- Closes the small water tank of a toy's mist maker and brings its filler opening up through the deck.
- Datum: filler axis, at the height of the tank's rim.
- Tank: ABS, open at the top. The rim is 23.6 wide, reaches 6 forward and 17.9 back from the axis, and is 1.3 thick.
- Deck: top face 16 above the rim, with a 10.2 mm hole. Below the hole is a 12.1 mm bore, reaching down to 11.8 above the rim and ending 14.8 above it. An O-ring 9.5 x 1.5 seals in this bore.
- Stopper: soft, 7 mm stem, 6.5 long.
- Water spilt on the deck must not get inside. The lid is never reopened, and must stay tight after a fall from 0.85 m.
- 100,000 a year.

Since the lid is never reopened, it can be welded, which saves a gasket and screws. ABS matches the tank, so the two melt together. A ridge 0.5 mm wide and 0.4 high runs over the middle of the 1.3 mm rim; ultrasound melts it into a closed seam. A tongue 1.2 mm deep, 0.1 mm from the tank's wall, centres the lid first. Tightness after a fall is to be tested.

The filler neck is moulded with the plate, so there is no joint between them. It is 9.8 mm outside at the top, with a 7 mm bore for the stopper. It ends 16.5 mm above the rim, 0.5 mm proud of the deck, so spilt water runs past and not in.

The neck's draft widens it to 9.86 mm at the O-ring. In the 12.1 mm bore this leaves a gap of 1.12 mm for the 1.5 mm cord, a squeeze of 25%. Six ribs round the neck end 12.7 mm above the rim and carry the ring, so it cannot slide down as the deck goes on.

The model, in build123d:

```python
"""Tank lid. A tongue locates it, and the ultrasonic weld melts the ridge under its edge into the tank's rim. The neck's ribs carry the O-ring.
The filler axis stands at x = 0, y = -80, and the tank's rim lies at z = 52; y points forward and z up."""

import math
from build123d import *

WALL = 1.3
DRAFT, RIB_DRAFT = 1.5, 0.6  # degrees
RUNNING = 0.2
FILLER_Y = -80
FILLER_Z = 68
NECK_D = 9.8
NECK_BORE = 7
NECK_TOP, NECK_RIBS = FILLER_Z + 0.5, 6  # the neck stands proud, so that spilt water runs off and a nail gets under the plug
O_RING_Z = 64.7
GLAND_D = 12.1
NOZZLE_BACK = -101
SEAL_T = 1.3
BEAD_H = 0.6
SEAL_SQUEEZE = 0.33
CUP_FLOOR = NOZZLE_BACK + 2 * (SEAL_T + BEAD_H - SEAL_SQUEEZE)
TANK_X = 11.8
TANK_FRONT = -74
TANK_TOP = 52
TONGUE, WELD_RIDGE = 1.2, (0.5, 0.4)  # the lid's tongue; width and height of its energy director


def slope(degrees):
    return math.tan(math.radians(degrees))


def rectangle(x0, x1, y0, y1):
    return [(x0, y0), (x1, y0), (x1, y1), (x0, y1)]


def inset(points, by):
    """A polygon with its sides moved inward: by one distance, or by one for each side."""
    sides = list(zip(points, points[1:] + points[:1]))
    turn = math.copysign(1, sum(a[0] * b[1] - b[0] * a[1] for a, b in sides))
    normals = [(turn * (a[1] - b[1]) / math.dist(a, b), turn * (b[0] - a[0]) / math.dist(a, b)) for a, b in sides]
    by = by if isinstance(by, list) else [by] * len(points)
    moved = []
    for k, (x, y) in enumerate(points):
        (ax, ay), (bx, by_), a, b = normals[k - 1], normals[k], by[k - 1], by[k]
        det = ax * by_ - ay * bx
        moved.append((x + (a * by_ - b * ay) / det, y + (ax * b - bx * a) / det) if abs(det) > 1e-6 else (x + a * ax, y + a * ay))
    return moved


def contour(points, blend=0.0, smooth=()):
    """A closed wire through points in space. It curves through those listed in smooth; the other corners are blended."""
    points = [Vector(p) for p in points]
    corners = [k for k in range(len(points)) if k not in smooth]
    runs = [(points + points)[a:b + 1] for a, b in zip(corners, corners[1:] + [corners[0] + len(points)])]
    sides = [Edge.make_line(*run) if len(run) == 2 else Edge.make_spline(run) for run in runs]
    if not blend:
        return Wire(sides)
    sides = [side.trim(cut := min(blend / side.length, 0.4), 1 - cut) for side in sides]
    bends = [Edge.make_bezier(a @ 1, run[-1], b @ 0) for a, b, run in zip(sides, sides[1:] + sides[:1], runs)]
    return Wire([edge for pair in zip(sides, bends) for edge in pair])


def prism(plan, z0, z1, draft=DRAFT, blend=0.0, wall=0.0, past=0.0):
    """The plan at z0, drawn up or down to z1 and narrowing by the draft. wall moves its sides in, past starts it before z0."""
    bowed = [k for k, (x, _) in enumerate(plan) if x == 0]
    ends = [(z0 - math.copysign(past, z1 - z0), wall - past * slope(draft)), (z1, wall + abs(z1 - z0) * slope(draft))]
    return Solid.make_loft([contour([(x, y, z) for x, y in inset(plan, by)], blend, bowed) for z, by in ends], ruled=True)


def peg(x, y, d, z0, z1, draft=RIB_DRAFT):
    """A round boss or core pin, d across at z0, narrowing toward z1."""
    plane = Plane((x, y, z0), x_dir=(1, 0, 0), z_dir=(0, 0, z1 - z0))
    length = abs(z1 - z0)
    return Solid.make_cone(d / 2, d / 2 - length * slope(draft), length, plane) if draft else Solid.make_cylinder(d / 2, length, plane)


def tank_plan():
    return rectangle(-TANK_X, TANK_X, CUP_FLOOR, TANK_FRONT)


wide, high = WELD_RIDGE
with BuildPart() as lid:
    with BuildSketch(Plane.XY.offset(TANK_TOP)) as plate:
        Polygon(*tank_plan(), align=None)
        fillet(plate.vertices(), 1.5)
    extrude(amount=WALL)
    add(prism(inset(tank_plan(), (WALL - wide) / 2), TANK_TOP, TANK_TOP - high, 30, 1.4))
    add(prism(inset(tank_plan(), (WALL + wide) / 2), TANK_TOP, TANK_TOP - high, -30, 1.1), mode=Mode.SUBTRACT)
    add(prism(inset(tank_plan(), WALL + 0.1), TANK_TOP, TANK_TOP - TONGUE, 3, 1))
    add(prism(inset(tank_plan(), WALL + 1.35), TANK_TOP, TANK_TOP - 2, -3, 0.6), mode=Mode.SUBTRACT)
    add(peg(0, FILLER_Y, NECK_D, NECK_TOP, TANK_TOP + 1, -RIB_DRAFT))
    chamfer(lid.edges().group_by(Axis.Z)[-1], 0.2)
    with Locations((0, FILLER_Y)):
        with PolarLocations(0, NECK_RIBS):
            add(prism(rectangle(NECK_BORE / 2, GLAND_D / 2 - RUNNING, -0.5, 0.5), O_RING_Z, TANK_TOP + 1, -RIB_DRAFT))
    add([peg(0, FILLER_Y, NECK_BORE, NECK_TOP, TANK_TOP - 2), peg(0, FILLER_Y, NECK_BORE + 0.6, NECK_TOP, NECK_TOP - 1, 45)], mode=Mode.SUBTRACT)

result = lid.part
```
